Every instrument of this kind needs its name and serial number on it for life. The plate goes on the back of an upright round post.

Requirements:
- Post: 35 mm outside diameter, painted aluminium.
- Fixing points: two tapped No. 2-56 holes, 48 mm apart on a vertical line. The lock washers are 4.9 mm across.
- Printed area between the screws at least 38 mm high and 22 mm wide, measured round the post.
- Another label begins 42 mm above the midpoint of the holes.
- It must lie close to the post, with no corners to catch gloves, and stand rain and wiping.
- 300 a year, each with its own number.

A flat plate would touch a round post along one line only, so this one is rolled to the post's 17.5 mm radius. It wraps 80 degrees, about 24 mm round the post, and can be put on straight from behind. It is 56 mm high, which puts the screws 4 mm from each end and leaves room for the washers.

I choose 5052-H32 sheet, 0.5 mm thick: it resists weather, rolls without cracking and needs no paint. Laser cutting suits 300 a year without a punch. Ink on bare aluminium would wear off with wiping, so the laser also engraves the name and that plate's own number, about 0.1 mm deep, while the sheet is flat. This leaves 0.4 mm of metal under the strokes, and the plate is rolled with the engraved face outward. The number changes with every plate, so the lettering goes to the laser with the list of serial numbers, and the program draws only the plate's shape. The corners have a 2 mm radius for the gloves. The holes are 2.6 mm for 2.18 mm screws, so small errors in rolling or tapping don't matter.

CAD program (CadQuery, mm):

```python
"""Identification plate."""
# Name and serial number: laser-engraved 0.1 deep in the flat sheet, on the outer face; not drawn

import cadquery as cq

COLUMN_D = 35
ID_PLATE = (147, 56, 80, 0.5)
LABEL_R = 2
PLATE_MARGIN = 4
PLATE_HOLE = 2.6
tube_d = COLUMN_D
sizes = ID_PLATE
screwed = True

_, height, wrap, t = sizes
sheet = (
    cq.Workplane("XZ")
    .moveTo((tube_d + t) / 2, 0)
    .rect(t, height)
    .revolve(wrap, (0, 0, 0), (0, 1, 0))
    .edges("(>Z or <Z) and %LINE")
    .fillet(LABEL_R)
)
if screwed:
    holes = (
        cq.Workplane("YZ")
        .pushPoints([(0, side * (height / 2 - PLATE_MARGIN)) for side in (-1, 1)])
        .circle(PLATE_HOLE / 2)
        .extrude(tube_d)
        .rotate((0, 0, 0), (0, 0, 1), wrap / 2)
    )
    sheet = sheet.cut(holes)

result = sheet
```
